On the left of a tracked machine, a carriage moves in and out on two round slides and carries the track. You are designing its main member, which ties everything to the slides. x runs outward from the hull's centreline, y rearward, z up.

- Your inner face lies on a 15 mm plate at x = 207.
- Slides, 89.7 mm, in bores of 90 mm: y = -285 and 65, z = 402. They pass through that plate and are welded 12 mm inside your outer face.
- A fixed 101.6 mm tube passes through at y = -55, z = 402.
- Two 20 mm ribs at y = -170 and 200 hook round you with notches from z = 355 to 437.
- A post of two 15 mm plates, at y = 29 to 44 and 86 to 101, holds a cylinder pin at x = 445, z = 925, loaded with up to 56 kN upward or 37 kN downward.
- Keep clear of a 38 mm rod end at y = -105, z = 515.

The track pushes up with 22.6 kN at x = 715. 60 a year.

This member turns the overhung loads of track and post into bending of two slides, so it needs long bores and a tall foot for the post. I cut it from 45 mm S355 plate. The track's moment is about 22.6 × 0.485 = 11 kN m, or 5.5 kN m a slide. Beam and backing plate, less the weld recess, grip each slide over 48 mm. That gives 6 × 5.5 kN m/(90 × 48²), about 160 MPa of bearing at the ends of the grip if the welds took none. But the slides have up to 0.3 mm of play in their bores, so the welds take the moment first. A fillet in the recess with 7 mm of throat, taken alone, sees 5.5 kN m/(π × 45² × 7), about 124 MPa, which S355 and its weld metal bear.

Where the ribs sit it is a bar 80 mm high that fits their notches. Round each slide it swells to a 72 mm radius, leaving 27 mm of wall, or 22 mm between the rear slide and the passing tube's hole. The passing tube gets a 106 mm hole, with 2 mm of air all round.

A horn rises to z = 594 between y = 15 and 104. The post is welded against its face and on its top, and the sloping flank clears the rod end.

The slide bores are cut undersize and bored to 90 mm in one set-up. Two 11 mm holes take the screws that hold the plate down for this.

The model, in CadQuery:

```python
"""Left carrier beam. Takes the moments of post and arms to the slides; a fixed tube passes through it.

y and z are the brief's; x = 0 is the middle of the beam's thickness, 229.5 from the hull's centreline.
"""

from math import acos, atan2, cos, hypot, sin
import cadquery as cq

CLEAR = {3: 3.4, 4: 4.5, 5: 5.5, 6: 6.6, 8: 9, 10: 11, 12: 13.5, 16: 17.5}
SLIDE_D = 90
SLIDE_Z = 402
SLIDE_Y = {1: (-285, 65), -1: (-55, 315)}
PASSING_D = 106
BEAM_T, BEAM_LOW, BEAM_HIGH, BEAM_R = 45, 356, 436, 72
BEAM_CLAMP, BEAM_CLAMPS = CLEAR[10], [(y, SLIDE_Z) for y in (-135, 160)]  # it is screwed down through these for boring
REAR_ARM_Y = 200
POST_Y = SLIDE_Y[1][1]
POST_ROOT = 594
HORN = (15, 104)

side = 1
first, last = SLIDE_Y[side][0], REAR_ARM_Y + 30
passing = SLIDE_Y[-side][0]

# the horn's sloping front runs tangent to the boss round the passing tube
dy, dz = HORN[0] - passing, POST_ROOT - SLIDE_Z
angle = atan2(dz, dy) + acos(BEAM_R / hypot(dy, dz))
tangent = (passing + BEAM_R * cos(angle), SLIDE_Z + BEAM_R * sin(angle))

result = (
    cq.Workplane("YZ")
    .workplane(offset=-BEAM_T / 2)
    .moveTo((first + last) / 2, (BEAM_LOW + BEAM_HIGH) / 2)
    .rect(last - first, BEAM_HIGH - BEAM_LOW)
    .extrude(BEAM_T)
    .moveTo((passing + POST_Y) / 2, SLIDE_Z)
    .slot2D(POST_Y - passing + 2 * BEAM_R, 2 * BEAM_R)
    .extrude(BEAM_T)
    .polyline([(passing, SLIDE_Z), (HORN[1], SLIDE_Z), (HORN[1], POST_ROOT), (HORN[0], POST_ROOT), tangent])
    .close()
    .extrude(BEAM_T)
    .moveTo(SLIDE_Y[side][0], SLIDE_Z)
    .circle(BEAM_R)
    .extrude(BEAM_T)
    .pushPoints([(y, SLIDE_Z) for y in SLIDE_Y[side]])
    .circle(SLIDE_D / 2)
    .cutBlind(BEAM_T)
    .pushPoints([(passing, SLIDE_Z)])
    .circle(PASSING_D / 2)
    .cutBlind(BEAM_T)
    .pushPoints(BEAM_CLAMPS)
    .circle(BEAM_CLAMP / 2)
    .cutBlind(BEAM_T)
)
```
